In a small tilting sensor head, this piece carries the servo's torque from its horn to one corner of a circuit board. The yearly need is 200.

Datum: the tilt axis at the horn's face; x toward the board, y up with the head level, z inward.

- Horn: 20 mm across, pilot 7.7 mm and 1 mm high, four M2.5 threads on a 14 mm circle. The centre screw must stay reachable.
- Board: its back lies at x = 58.5. The M3 hole is at y = -10.5, z = 8.75. Sockets behind the board begin at z = 15.
- Swing: at 30° below level it passes over a 20 mm wide body centred under the axis, its top 24.2 mm lower.
- Loads: 1 N m at stall; 46 N in -x at the board's hole; 12 N sideways, taken alone, 24.3 mm beyond the board's back.
- Keep it light, for indoor use.

The horn's face and the board's back stand square to each other, so one bend in a flat blank joins them. I use 2 mm 5052-H32 aluminium, laser-cut, which is light and needs no tooling.

The round end is 20.6 mm across and covers the horn. An 8 mm hole takes the pilot and leaves the centre screw open; four 2.9 mm holes take the horn's screws.

The arm tapers to a 5.6 mm neck in line with the board's hole. The sideways push acts 34.3 mm beyond the neck's start and gives 12 × 34.3 / 3.73 = 110 MPa, against a yield of about 160 MPa. The 46 N push gives 46 × 9.75 / 3.73 = 120 MPa at the tab, before twist.

The straight back lies 13.3 mm off the axis. At 30° below level it clears the body's corner by 2.7 mm. The tab ends at z = 11.55, short of the sockets.

The model, in build123d:

```python
"""Drive arm. The origin is on the tilt axis at the arm's outer face, 2 mm outside the horn's face, so z here is the brief's z plus 2."""

from math import cos, radians, sin, tan
from build123d import *

HORN_FACE = 17.5
HORN_PCD = 14
PILOT_HOLE = 8
M2_5_CLEAR = 2.9
M3_CLOSE = 3.2
SHEET, BEND_R = 2, 2
BEND_OUT = BEND_R + SHEET
CRADLE_D = 41.4
TAB_Y = 13
EAR_Y = TAB_Y - CRADLE_D
BEARING_W = 4
BEARING_FLANGE_T = 0.9
SHIM_T = 0.5
BOARD_HOLE_X, BOARD_HOLE_Y = 21.5, 10.5
ARM_L, ARM_END_R, NECK_W = 58.5, 10.3, 5.6
ARM_BACK, NECK_INSIDE = BOARD_HOLE_Y + NECK_W / 2, BOARD_HOLE_Y - NECK_W / 2
BACK_ANGLE, THROAT_ANGLE, TAPER_ANGLE, NECK_FROM = 15, 45, 11.5, 48.5
BACK_R, THROAT_R = 20, 15
DRIVE_ARM_Y = TAB_Y + HORN_FACE + SHEET
BEARING_PROUD = BEARING_W - BEARING_FLANGE_T - SHEET  # how far the bearing at the head's other arm stands out of its bracket
IDLER_ARM_Y = EAR_Y - BEARING_PROUD - SHIM_T - SHEET
ARM_TAB_HOLE = (DRIVE_ARM_Y - IDLER_ARM_Y) / 2 - BOARD_HOLE_X
ON_FLOOR = (Align.CENTER, Align.CENTER, Align.MIN)
HORN_HOLES = [(HORN_PCD / 2 * cos(radians(a)), HORN_PCD / 2 * sin(radians(a))) for a in range(0, 360, 90)]


def corners(sketch, points):
    """The vertices of a sketch that lie at these points."""
    return [sketch.vertices().sort_by_distance((*p, 0))[0] for p in points]


def bend_section():
    """Section of a square bend that starts at the origin, runs along +x and turns up."""
    with BuildSketch() as section:
        with Locations((0, BEND_OUT)):
            Circle(BEND_OUT)
            Circle(BEND_R, mode=Mode.SUBTRACT)
        Rectangle(BEND_OUT, BEND_OUT, align=Align.MIN, mode=Mode.INTERSECT)
    return section.sketch


def arm_side(pivot_hole):
    """An arm up to its bend: a round end, a straight back and a throat that tapers to the neck."""
    back, throat, taper = radians(BACK_ANGLE), radians(THROAT_ANGLE), tan(radians(TAPER_ANGLE))
    back_start = (-ARM_END_R * sin(back), -ARM_END_R * cos(back))
    shoulder = (back_start[0] + (ARM_BACK + back_start[1]) / tan(back), -ARM_BACK)
    throat_start = (ARM_END_R * sin(throat), ARM_END_R * cos(throat))
    throat_x = (ARM_END_R / cos(throat) + NECK_INSIDE - taper * NECK_FROM) / (tan(throat) - taper)
    throat_end = (throat_x, taper * (NECK_FROM - throat_x) - NECK_INSIDE)
    neck, end = (NECK_FROM, -NECK_INSIDE), ARM_L - BEND_OUT
    with BuildSketch() as side:
        with BuildLine():
            Polyline(back_start, shoulder, (end, -ARM_BACK), (end, -NECK_INSIDE), neck, throat_end, throat_start)
            ThreePointArc(throat_start, (-ARM_END_R, 0), back_start)
        make_face()
        fillet(corners(side, [shoulder, neck]), BACK_R)
        fillet(corners(side, [throat_end]), THROAT_R)
        Circle(pivot_hole / 2, mode=Mode.SUBTRACT)
    return side.sketch


def arm_tab():
    """The tab that the carrier board lies on; y is the distance from the arm's outer face."""
    with BuildSketch() as tab:
        with Locations((-BOARD_HOLE_Y, ARM_TAB_HOLE)):
            Circle(NECK_W / 2)
            Rectangle(NECK_W, ARM_TAB_HOLE - BEND_OUT, align=(Align.CENTER, Align.MAX))
    return tab.sketch


pivot_hole = PILOT_HOLE
screw_holes = HORN_HOLES

side, tab, bend = arm_side(pivot_hole), arm_tab(), bend_section()
with BuildPart() as arm:
    extrude(side, SHEET, dir=(0, 0, 1))
    with BuildSketch(Plane((ARM_L - BEND_OUT, -BOARD_HOLE_Y, 0), x_dir=(1, 0, 0), z_dir=(0, -1, 0))):
        add(bend)
    extrude(amount=NECK_W / 2, both=True)
    with BuildSketch(Plane.YZ.offset(ARM_L)):
        add(tab)
    extrude(amount=-SHEET)
    with Locations(Plane.YZ.offset(ARM_L)), Locations((-BOARD_HOLE_Y, ARM_TAB_HOLE)):
        Hole(M3_CLOSE / 2, SHEET)
    for place in screw_holes:
        with Locations(place):
            Cylinder(M2_5_CLEAR / 2, SHEET, align=ON_FLOOR, mode=Mode.SUBTRACT)

result = arm.part
```
